A floor-standing robot has a cable loop round its fixed trunk, and this part guards one half of it, 180° round. Heights are from the base's mounting face, angles from the seam. It stands on the foot at 42, outside a cast rim of radius 255.9 there and 255.3 at 72, with M6 threads 58 up at 6°, 100° and 174°. The cables reach out to radius 231. A turning guard of inside radius 270 comes down to 328 and must overlap this one. The other half-guard brings two joining straps, which lie inside at height 336 with M4 threads 2.2° from each seam. It must come off sideways with the robot standing, and take knocks and metal dust. 400 are needed a year.

The room lies between the cables at radius 231 and the turning guard at 270. I roll the shell to an inside radius of 256, which just passes over the rim: 0.4 mm is left at the screws. With 2 mm of S355 the outside is 258, so the turning guard clears it by 12.

The top edge is at 345, giving 17 mm of overlap to keep dust out. The blank is a plain rectangle about 806 × 303 mm, laser-cut with all its holes and then rolled, so no forming tool is needed. Each end stops 0.1° short of the half circle, about 0.45 mm, so that the two halves never jam at the seams.

Three 6.6 mm holes take the M6 screws and two of 4.5 mm the strap screws. All go in from outside, so once the turning guard is off, the half is lifted over the rim and drawn away sideways. Powder coating protects the steel.

The part in build123d (millimetres):

```python
"""Lower shroud."""

import math
from collections import namedtuple
from functools import cache
from build123d import *

STOCK = 3
PITCH = {3: 0.5, 4: 0.7, 5: 0.8, 6: 1, 8: 1.25, 10: 1.5, 12: 1.75, 16: 2, 20: 2.5}
CLEARANCE = {3: 3.4, 4: 4.5, 5: 5.5, 6: 6.6, 8: 9, 12: 13.5, 16: 17.5, 20: 22}
FOOT_T = 42
SHROUD_T, LOWER_SHROUD, UPPER_SHROUD = 2, (256, FOOT_T, 345, 58), (270, 328, 482, 445)  # inside radius, from, to, height of the screws
SEAM_GAP = 0.1
HALF_SCREWS, SHROUD_NOTCH = ((6, 100, 174), (6, 35, 117, 174)), (35, 71, 142)  # from the seam; the notch for the harness with its height
STRAP_T, STRAP_Z, STRAP_H, STRAP_HALF, STRAP_SCREW = 4, 336, 16, 4.5, 2.2  # the last two in degrees from the seam
WAYS = {"+X": (1, 0, 0), "-X": (-1, 0, 0), "+Y": (0, 1, 0), "-Y": (0, -1, 0), "+Z": (0, 0, 1), "-Z": (0, 0, -1)}


def facing(way, x=0, y=0, z=0):
    """A frame at x, y, z whose z looks that way; its x is the part's x, or the part's y if it looks along x."""
    return Plane((x, y, z), x_dir=(0, 1, 0) if way[1] == "X" else (1, 0, 0), z_dir=WAYS[way]).location


def polar(r, angle):
    return r * math.cos(math.radians(angle)), r * math.sin(math.radians(angle))


def outline(corners):
    """A polygon through (u, v) or (u, v, corner radius)."""
    with BuildSketch() as sketch:
        with BuildLine():
            Polyline([c[:2] for c in corners], close=True)
        make_face()
        for u, v, radius in (c for c in corners if len(c) > 2):
            fillet(sketch.vertices().sort_by_distance((u, v, 0))[0], radius)
    face = sketch.face()
    return face if face.normal_at().Z > 0 else -face


def turned(profile, at=Location()):
    """A solid of revolution about the frame's z, through (radius, z) or (radius, z, corner radius)."""
    with BuildPart() as piece:
        revolve(Plane.XZ * outline(profile), Axis.Z)
    return at * piece.solid()


def oblong(width, height, radius):
    return outline([(u * width / 2, v * height / 2, radius) for u, v in ((-1, -1), (1, -1), (1, 1), (-1, 1))])


def radial(r, angle, z):
    return Rot(0, 0, angle) * facing("+X", r, 0, z)


POINT, JIG_POINT = (math.tan(math.radians(90 - angle / 2)) / 2 for angle in (140, 118))  # length of a drill's point, in diameters
Recess = namedtuple("Recess", "name at d depth above core lead boss", defaults=(0, STOCK + 1, 0, 0, 0))  # core: cast hole; boss: spigot left standing
Flat = namedtuple("Flat", "name at width height above", defaults=(STOCK + 1,))
Drilled = namedtuple("Drilled", "name at d depth above reamed sink point", defaults=(0, False, 0, POINT))
Tapped = namedtuple("Tapped", "name at d depth above pitch through", defaults=(0, 0, 0))  # through: depth of a tap drill that runs on
Arched = namedtuple("Arched", "name at radius half d depth")  # a groove with round ends, half degrees to each side of the frame's x
Channel = namedtuple("Channel", "name at length d depth")  # a straight one along the frame's x, its length between the centres of its ends
DowelSlot = namedtuple("DowelSlot", Channel._fields)  # the same, with both flanks finished to fit a pin


def tap_drill(hole):
    """Diameter and depth of the drill under a thread."""
    pitch = hole.pitch or PITCH[hole.d]
    return round(hole.d - pitch + 0.001, 1), hole.through or hole.depth + 3 * pitch


def removed(f):
    """The metal that a feature takes away."""
    if isinstance(f, Flat):
        return f.at * Solid.extrude(oblong(f.width, f.height, 10), (0, 0, f.above))
    if isinstance(f, Arched):
        with BuildPart() as groove:
            with BuildSketch(Plane.XY.offset(-f.depth)):
                SlotArc(Edge.make_three_point_arc(*[polar(f.radius, a) for a in (-f.half, 0, f.half)]), f.d)
            extrude(amount=f.depth + 1)
        return f.at * groove.part
    if isinstance(f, (Channel, DowelSlot)):
        with BuildPart() as groove:
            with BuildSketch(Plane.XY.offset(-f.depth)):
                SlotCenterToCenter(f.length, f.d)
            extrude(amount=f.depth + 1)
        return f.at * groove.part
    r = f.d / 2
    if isinstance(f, Recess):
        mouth = [(r, -f.lead), (r + f.lead, 0), (r + f.lead, f.above)] if f.lead else [(r, f.above)]
        return turned([(f.boss / 2, -f.depth), (r, -f.depth), *mouth, (f.boss / 2, f.above)], f.at)
    top = f.above + 0.01
    if isinstance(f, Drilled):
        mouth = [(r, r - f.sink / 2), (f.sink / 2 + top, top)] if f.sink else [(r, top)]
        return turned([(0, -f.depth - f.point * f.d), (r, -f.depth), *mouth, (0, top)], f.at)
    d, deep = tap_drill(f)
    return turned([(0, -deep - (POINT if f.d < 16 else JIG_POINT) * d), (d / 2, -deep), (d / 2, -f.depth), (r, -f.depth), (r, top), (0, top)], f.at)


def machine(features):
    """Cuts the features out of the part being built: faces and seats first, then holes."""
    for kinds in ((Flat, Recess), (Drilled, Tapped, Arched, Channel, DowelSlot)):
        if cuts := [removed(f) for f in features if isinstance(f, kinds)]:
            add(cuts, mode=Mode.SUBTRACT, clean=False)


Shell = namedtuple("Shell", "r t z0 z1 first last holes notch", defaults=(None,))  # holes: diameter, angle, height


def half_shroud(sizes, angles, notch=None):
    r, z0, z1, z = sizes
    holes = [(CLEARANCE[6], a, z) for a in angles]
    straps = [(CLEARANCE[4], a, STRAP_Z) for a in (STRAP_SCREW, 180 - STRAP_SCREW) if sizes is LOWER_SHROUD]
    return Shell(r, SHROUD_T, z0, z1, SEAM_GAP, 180 - SEAM_GAP, holes + straps, notch)


SHELLS = {"notched": half_shroud(LOWER_SHROUD, HALF_SCREWS[0], SHROUD_NOTCH), "lower": half_shroud(LOWER_SHROUD, HALF_SCREWS[0]),
          "upper": half_shroud(UPPER_SHROUD, HALF_SCREWS[1]),
          "strap": Shell(LOWER_SHROUD[0] - STRAP_T, STRAP_T, STRAP_Z - STRAP_H / 2, STRAP_Z + STRAP_H / 2, -STRAP_HALF, STRAP_HALF, [])}
STRAP_FEATURES = [Tapped("threads", radial(LOWER_SHROUD[0], side * STRAP_SCREW, STRAP_Z), 4, STRAP_T + 2, through=STRAP_T + 3) for side in (-1, 1)]


@cache
def rolled(kind):
    r, t, z0, z1, first, last, holes, notch = SHELLS[kind]
    def upright(angle, inside, outside, top):
        return Rot(0, 0, angle) * (Plane.XZ * outline([(inside, z0), (outside, z0), (outside, top), (inside, top)]))
    with BuildPart() as shell:
        revolve(upright(first, r, r + t, z1), Axis.Z, last - first)
        if notch:
            revolve(upright(notch[0], r - 1, r + t + 1, notch[2]), Axis.Z, notch[1] - notch[0], mode=Mode.SUBTRACT)
        machine([Drilled("screw holes", radial(r + t, a, z), d, t + 1) for d, a, z in holes] or STRAP_FEATURES)
    return shell.part


result = rolled('lower')
```
